A robot arm stands on a painted steel riser, and its legal and electrical data must stay readable there for the life of the machine.

- Carries ten lines of about 35 characters, 4 mm high, at 8 mm line pitch.
- Sits on the riser's flat side wall. Measured from the wall's vertical centreline, the free strip runs from 185 mm to 6 mm on one side; a notice begins at its inner end.
- The strip starts 20 mm below the riser's top face and is over 400 mm high.
- No holes may be made in the wall.
- Indoor hall with dust, weld spatter and wiping with cleaner. No mechanical load.
- 1,200 a year.

The text sets the size. Ten lines at 8 mm pitch take 80 mm, and 35 characters at about 4 mm each take 140 mm. With a 6 mm margin all round, that makes a plate of 152 × 92 mm, which fits the 179 mm strip.

The wall may not be drilled, so the plate has no holes and is bonded over its whole back. That needs only a flat sheet: 1 mm of 5052 aluminium stays flat and does not rust under its paint. A printed film would be cheaper, but spatter burns through it.

Laser cutting gives the outline without a tool. The corners have a 3 mm radius, so a cleaning rag does not catch them and start to lift the bond.

The model, in CadQuery:

```python
"""Rating plate."""

import cadquery as cq

RATING_PLATE = (152, 92)
LABEL_THICK = 1


def label(wide, high):
    return cq.Workplane("XY").rect(wide, high).extrude(LABEL_THICK).edges("|Z").fillet(3)


result = label(*RATING_PLATE)
```
